Six of these hollow arms carry the folding outer arms of a spraying aircraft; 1,800 a year. Datum: the inner end, on the arm's axis, x outward.

- Two hub plates, 32 mm apart, hold the root. Their M4 clearance holes lie at x = 9 and 53 mm, 20 mm to either side.
- Walls between the plates leave 25 mm to either side of the axis near x = 54 mm.
- At x = 86 mm the arm passes a cover's rubber edging, about 36 wide and 31 mm high, which should close on it.
- A hinge socket, bored 30.1 mm and 40 mm deep, takes the outer end at x = 225 mm. A 2.5 mm spring pin enters from above at x = 206 mm.
- The rotor lifts with 82 N at x = 506 mm.
- Supply and signal wires run through the whole length. The way through the hinge is 26 mm.
- It flies, so grams count.

The part is a thin hollow box at one end and a round tube at the other. Milling it from solid would waste most of the metal and need a bore 225 mm deep. Investment casting in A356 forms both ends at once over cores, and 1,800 a year carries the wax tool.

The root is 36 x 31 mm for the first 60 mm. It then turns oval to suit the edging and is a 30 mm round from x = 180 mm. The wall is about 1.5 mm. The highest nominal stress comes at x = 80 mm: 82 N x 426 mm = 34.9 N m, over 1,195 mm³, or 29 MPa.

Two bands, 8 mm wide and 48 mm across, stand 0.5 mm proud of the box above and below. Only they and the spigot are milled, the bands to 32 mm. Their M4 threads pass beside the cavity and don't break into it. Paint protects the rest.

CAD program (FreeCAD, mm):

```python
"""Inner arm."""

import math
import FreeCAD as App
import Part
from FreeCAD import Vector

TUBE_D = 30
INNER_L = 225
FLANGE_T = 9
ROLL_PIN_D = 2.5
ROLL_PIN_X = 28
ROOT_W = 36
ROOT_H = 32
ROOT_BOX_H = 31
ARM_OUTSIDE = [(0, ROOT_W, ROOT_BOX_H, 6), (60, ROOT_W, ROOT_BOX_H, 6), (80, ROOT_W, ROOT_BOX_H, 0), (180, TUBE_D, TUBE_D, 0), (INNER_L, TUBE_D, TUBE_D, 0)]
ARM_INSIDE = [(0, 33, 28, 4.5), (60, 32.8, 27.8, 4.5), (80, 32.7, 27.7, 0), (180, 26.8, 26.8, 0), (INNER_L, 27, 27, 0)]
BAND_X = (9, 53)
BAND_W = 8
BAND_SPAN = 40
ROOT_BOLTS = [(x, side * BAND_SPAN / 2) for x in BAND_X for side in (-1, 1)]


def tan(degrees):
    return math.tan(math.radians(degrees))


def rod(d, start, end):
    """A round bar or hole from one point to another."""
    way = Vector(*end) - Vector(*start)
    return Part.makeCylinder(d / 2, way.Length, Vector(*start), way)


def arm_section(x, w, h, r):
    """Ten edges round the arm: an oval, or a box whose sides lean away from the parting."""
    if r:
        side = w / 2 - (h / 2 - r) * tan(1.5)
        centre, turn = Vector(x, side - r, h / 2 - r), [math.radians(a) for a in (0, 45, 90)]
        quarter = [
            Part.LineSegment(Vector(x, w / 2, 0), Vector(x, side, h / 2 - r)).toShape(),
            Part.Arc(*[centre + Vector(0, r * math.cos(t), r * math.sin(t)) for t in turn]).toShape(),
        ]
        top = Part.LineSegment(Vector(x, side - r, h / 2), Vector(x, r - side, h / 2)).toShape()
        upper = [*quarter, top, *(e.mirror(Vector(0, 0, 0), Vector(0, 1, 0)) for e in quarter[::-1])]
    else:
        steps = [math.radians(a) for a in (0, 28, 62, 118, 152, 180)]
        oval = Part.Ellipse(Vector(x, w / 2, 0), Vector(x, 0, h / 2), Vector(x, 0, 0))
        upper = [oval.toShape(a, b) for a, b in zip(steps, steps[1:])]
    return Part.Wire(upper + [e.rotated(Vector(0, 0, 0), Vector(1, 0, 0), 180) for e in upper])


def arm_body(rows):
    return Part.makeLoft([arm_section(*row) for row in rows], True, True)


def band(x, height):
    """An upright slot across the arm, centred on the parting."""
    r, end, z = BAND_W / 2, BAND_SPAN / 2, -height / 2
    outline = Part.Wire([
        Part.LineSegment(Vector(x + r, -end, z), Vector(x + r, end, z)).toShape(),
        Part.Arc(Vector(x + r, end, z), Vector(x, end + r, z), Vector(x - r, end, z)).toShape(),
        Part.LineSegment(Vector(x - r, end, z), Vector(x - r, -end, z)).toShape(),
        Part.Arc(Vector(x - r, -end, z), Vector(x, -end - r, z), Vector(x + r, -end, z)).toShape(),
    ])
    return Part.Face(outline).extrude(Vector(0, 0, height))


def inner_arm_form(stock=0):
    """The inner arm's outside: a box root that flows into the round tube. Its bands stand higher by the stock until they are milled."""
    flare = ARM_OUTSIDE[-2][0]
    form = arm_body(ARM_OUTSIDE[:-1]).fuse([band(x, ROOT_H + 2) for x in BAND_X])

    # The rings where the bands' flat sides meet the arm
    rings = []
    for e in form.Edges:
        c = e.CenterOfMass
        on_side = any(abs(abs(c.x - x) - BAND_W / 2) < 0.01 for x in BAND_X)
        if on_side and abs(c.y) < ROOT_W / 2 + 0.1 and abs(c.z) < ROOT_BOX_H / 2 + 0.1:
            rings.append(e)
    form = form.makeFillet(1, rings)

    height = ROOT_H + 2 * stock
    form = form.common(Part.makeBox(2 * INNER_L, 2 * BAND_SPAN, height, Vector(-INNER_L, -BAND_SPAN, -height / 2)))
    return form.fuse(rod(TUBE_D, (flare, 0, 0), (INNER_L, 0, 0)))


TUBE_HINGE_PIN = ROLL_PIN_X - FLANGE_T
ARM_PIN_X = INNER_L - TUBE_HINGE_PIN

arm = inner_arm_form()
arm = arm.cut(arm_body(ARM_INSIDE))
for x, y in ROOT_BOLTS:
    arm = arm.cut(Part.makeCylinder(2, ROOT_H, Vector(x, y, -ROOT_H / 2)))  # M4
arm = arm.cut(rod(ROLL_PIN_D, (ARM_PIN_X, 0, 0), (ARM_PIN_X, 0, TUBE_D)))

result = arm
Part.show(result)
```
